Under the drone's nose hangs a small plastic housing with the radio receiver in it. Its open top is screwed against the flat underside of the body, and that joint must keep out spray and washing water. Please design the seal.

The housing's rim has a groove for it, centred on the housing. The outer edge of the groove is 64.6 by 41.6 mm with 1.8 mm corners, the inner edge is 57 by 34 mm with 1 mm corners, and it is 1.35 mm deep. The rim itself closes onto the plate. Only two M4 screws pull the joint together, 46 mm apart on the long centreline and inside the groove, so the seal must close under little force. The joint is opened now and then for service. 80 a year.

Two screws on a plastic housing can't squeeze a hard seal evenly, so I use soft EPDM foam. Its cells must be closed: open-cell foam squeezed this little lets water through. It is laser-cut from 2 mm sheet as one closed ring, which leaves no joint to leak.

In the 1.35 mm groove the foam is squeezed by 0.65 mm, about a third. The rim then stops on the plate and sets that squeeze, however hard the screws are pulled.

The ring measures 64 by 41 mm outside and 57.6 by 34.6 mm inside, so its band is 3.2 mm wide in a groove of 3.8 mm. The 0.3 mm on each side lets it drop in without stretching and gives the squeezed foam somewhere to go. The outer corners have a 1.5 mm radius to follow the groove. The ring is the same either way up, so it can't be fitted wrongly.

The model, in FreeCAD:

```python
"""Radio gasket."""

import FreeCAD as App
import Part
from FreeCAD import Vector

GASKET_T = 2
HOUSING = (67, 44, 30)
HOUSING_R = 3
RIM_LAND = 1.2
RIM_GASKET_W = 3.2
RIM_PLAY = 0.3


def rim_block(inset):
    length = HOUSING[0] - 2 * inset
    width = HOUSING[1] - 2 * inset
    radius = max(HOUSING_R - inset, 1)
    block = Part.makeBox(length, width, GASKET_T, Vector(-length / 2, -width / 2, 0))
    corners = [
        e for e in block.Edges
        if abs(e.CenterOfMass.z - GASKET_T / 2) < 1e-6
    ]
    return block.makeFillet(radius, corners)


gasket = rim_block(RIM_LAND + RIM_PLAY).cut(rim_block(RIM_LAND + RIM_PLAY + RIM_GASKET_W))

result = gasket
Part.show(result)
```
